- This part carries two upright battery packs in an octagonal drone tower, and ties the tops of the four leg mounts together.
- Datum: the tower's axis; y to the rear.
- Walls: inner faces 189 mm across flats. A strip in each corner covers the wall from 28.6 mm off a face's middle to the corner, and is 4.5 mm thick.
- Leg mounts below, on the four diagonal faces: two M3 threads each, 89.2 mm from the axis and 11 mm to either side.
- Packs: 5.2 kg together, on a footprint of 91 (x) by 136 mm.
- A battery guide stands on top, with M3 nuts at x = ±15, y = -81.
- Leads pass at x = ±78, y = 0, in grommets for 12 mm holes.
- Cooling air rises from below, past the packs' sides.
- Load: a 3 g landing. The packs press with 153 N, and each leg mount pushes inward with about 0.95 kN.
- Dry interior; 100 a year.

The leg mounts push in the plane of the plate, where a sheet is stiff. Each mount bears on two M3 screws: 0.95 kN / (2 x 3 x 2 mm) is 79 MPa at the holes, which the alloy bears easily. I therefore choose 2 mm 5052-H32, laser-cut and tumbled. Inside the tower it stays bare.

The outline is an octagon 188.6 mm across flats, 0.2 mm clear of each wall. It is notched round the corner strips with 0.3 mm of play.

Eight 3.4 mm holes take the leg mounts' screws and two more the guide's. Two 12 mm holes hold the grommets.

Air needs a way that the packs don't cover. A slot of 70 x 14 mm lies on each side, from x = 50 to 64. That is 4.5 mm outside the packs and leaves 8 mm of metal to the grommet hole.

The part in OpenSCAD (millimetres):

```openscad
// Battery tray.

$fn = 96;

FLATS = 192;
SKIN = 1.5;
PLATE = 2;
OUTER = FLATS / 2;
INNER = OUTER - SKIN;
CORNER = 22.5;
SLANT = tan(CORNER);
FACE_HALF = INNER * SLANT;
FACES = [0:45:315];
ARMS = [225, 315, 45, 135];  // front left, front right, rear right, rear left
STRIP_LEG = 10.5;
STRIP_T = 4.5;
CLEAR_M3 = 3.4;
BLOCK_SCREW_R = 89.2;
BLOCK_SCREW_U = 11;
PACK = [91, 68, 206];
GUIDE_SCREWS = [[-15, -81], [15, -81]];
TRUNK = [-78, 0];
PICTURE_WAY = [78, 0];
WAY_HOLE = 12;
SLOT = [14, 70];

// The point p turned about the origin.
function turn(angle, p) = [
    p.x * cos(angle) - p.y * sin(angle),
    p.x * sin(angle) + p.y * cos(angle)
];

STRIP_END = FACE_HALF - STRIP_LEG;
BLOCK_SCREWS = [for (a = ARMS, side = [-1, 1]) turn(a, [BLOCK_SCREW_R, side * BLOCK_SCREW_U])];

// Round holes, to be subtracted from a sketch.
module holes(d, points) {
    for (p = points)
        translate(p) circle(d = d);
}

// A slot along y, size overall.
module slot(size) {
    hull()
        for (side = [-1, 1])
            translate([0, side * (size.y - size.x) / 2]) circle(d = size.x);
}

// An octagon that clears the panels, notched round the corner strips.
module bulkhead() {
    edge = INNER - 0.2;
    notch = INNER - STRIP_T - 0.3;
    u = STRIP_END - 0.3;
    difference() {
        polygon([
            for (a = FACES, p = [[notch, -u], [edge, -u], [edge, u], [notch, u], [notch, notch * SLANT]])
                turn(a, p)
        ]);
        holes(CLEAR_M3, BLOCK_SCREWS);
    }
}

module tray() {
    linear_extrude(height = PLATE)
        difference() {
            bulkhead();
            holes(CLEAR_M3, GUIDE_SCREWS);
            holes(WAY_HOLE, [TRUNK, PICTURE_WAY]);
            for (side = [-1, 1])  // air passes beside the packs
                translate([side * (PACK.x + 23) / 2, 0]) slot(SLOT);
        }
}

tray();
```
